Two of these stub axles, 20,000 a year, carry the front paddle of a pool skimmer and pass its drive to a wheel train, in chlorinated water at 100 rpm. Distances run along the axle from the crossing motor axis. Inboard: a paddle hub from 48.4 to 31.6 mm, a bush of 6.2 mm bore from 31.4 to 19.7, and a mitre gear from 19.5 to 6.5. Outboard: a flanged bush of 5.2 mm bore from 10.7 to 17.7, then a spur gear from 17.9 to 26.9. On the undriven side a loose spacer tube replaces the mitre gear.

Hub and mitre gear have 6 mm D-shaped bores with the flat 2.55 mm from the axis; the spur gear's is 5 mm, with 2.0 mm. A jam puts 0.18 N·m through any of them. The paddle hub and spur gear must not work off the ends.

Everything threads onto one shaft from its two ends, so I turn it from 6 mm bar with a single step down to 5 mm. Chlorinated water rules out plain steel, and 316 resists pitting better than 304.

Flats drive the hub and gears. The 12.1 mm left round between the first two flats is the journal for the inner bush, and its ends also stop the hub and the mitre gear, so no collars are needed. The step lies 0.2 mm short of the outer bush, whose mouth is chamfered to 6.24 mm, so it would touch only after 0.32 mm. The hub meets the inner bush after 0.2 mm and takes outward thrust first.

Beyond the hub and the spur gear a 3.96 mm groove takes a standard clip. Both grooves lie outside the driven lengths, so no torque crosses them. The weakest driven section is the 5 mm end, 4.5 mm across its flat: 16 × 180 / (π × 4.5³) is about 10 MPa. The axle is 79.7 mm long, with 0.4 mm chamfers to start the push fits.

The part in build123d (millimetres):

```python
"""Front axle. z runs outboard from its inboard end, which lies 50.6 mm inboard of the motor axis; names in _X count from the skimmer's centreline."""

from build123d import *

SHAFT_D = 6
SHAFT_FLAT = 2.55
STEP_D = 5
STEP_FLAT = 2
BEVEL_HUB = 19.5
PADDLE_X = 143
HUB_FLANGE = 1.8
HUB_PLUG = 15
PADDLE_FLOAT = 1.6
BUSH_FLANGE = 1.5
END_PLAY = 0.2
MOTOR_X = 178
FORK_OUTER = 12.2
CLIP_D = 3.96
CLIP_GROOVE = 0.75
CLIP_COLLAR = 1.25
CLIP_ROOM = 2.2
STEP_LONG = 7
HUB_X = PADDLE_X + PADDLE_FLOAT - HUB_PLUG
AXLE_X = HUB_X - CLIP_ROOM
OUTER_BUSH_X = MOTOR_X + FORK_OUTER - BUSH_FLANGE
GEAR_SEAT_X, GEAR_HUB = OUTER_BUSH_X + STEP_LONG + END_PLAY, 9
UP = (Align.CENTER, Align.CENTER, Align.MIN)


def block(x, y, z, draft=0.0):
    """A block between pairs of limits, whose sides spread by draft for each mm of height."""
    with BuildPart() as part:
        for level in z:
            grow = 2 * draft * (level - z[0])
            with BuildSketch(Plane.XY.offset(level)), Locations((sum(x) / 2, sum(y) / 2)):
                Rectangle(abs(x[1] - x[0]) + grow, abs(y[1] - y[0]) + grow)
        loft(ruled=True)
    return part.part


def post(x, y, z, d, draft=0.0):
    """An upright round post, d across at z[0], that spreads by draft on the way to z[1]."""
    far, high = d / 2 + draft * abs(z[1] - z[0]), abs(z[1] - z[0])
    with BuildPart() as part, Locations((x, y, min(z))):
        if draft:
            Cone(*((d / 2, far) if z[1] > z[0] else (far, d / 2)), high, align=UP)
        else:
            Cylinder(d / 2, high, align=UP)
    return part.part


def turned(*points):
    """A solid of revolution about z through (radius, z) points."""
    with BuildPart() as part:
        with BuildSketch(Plane.XZ):
            Polygon(*points, align=None)
        revolve(axis=Axis.Z)
    return part.part


def ring(bore, outside, high):
    return turned((bore / 2, 0), (outside / 2, 0), (outside / 2, high), (bore / 2, high))


HUB_SEAT, BEVEL_SEAT, JOURNAL, GEAR_SEAT = CLIP_ROOM + HUB_PLUG + HUB_FLANGE, MOTOR_X - BEVEL_HUB - AXLE_X, OUTER_BUSH_X - END_PLAY - AXLE_X, GEAR_SEAT_X - AXLE_X
FRONT_LONG = GEAR_SEAT + GEAR_HUB + CLIP_ROOM
AXLE_FLATS = [(SHAFT_FLAT, 0, HUB_SEAT), (SHAFT_FLAT, BEVEL_SEAT, JOURNAL)]
FRONT_AXLE = dict(steps=[(SHAFT_D, JOURNAL), (STEP_D, FRONT_LONG)], flats=[*AXLE_FLATS, (STEP_FLAT, GEAR_SEAT, FRONT_LONG)], grooves=[CLIP_COLLAR, FRONT_LONG - CLIP_COLLAR - CLIP_GROOVE])
SHAFT_CHAMFER = 0.4


def shaft(steps, flats, grooves=()):
    with BuildPart() as bar:
        for (d, z), start in zip(steps, [0] + [z for _, z in steps]):
            add(post(0, 0, (start, z), d))
        ends = bar.edges().filter_by(GeomType.CIRCLE).group_by(Axis.Z)
        chamfer(ends[0] + ends[-1], SHAFT_CHAMFER)
        add([*(block((x, 5), (-5, 5), z) for x, *z in flats), *(Pos(0, 0, z) * ring(CLIP_D, 2 * SHAFT_D, CLIP_GROOVE) for z in grooves)], mode=Mode.SUBTRACT)
    return bar.part


result = shaft(**FRONT_AXLE)
```
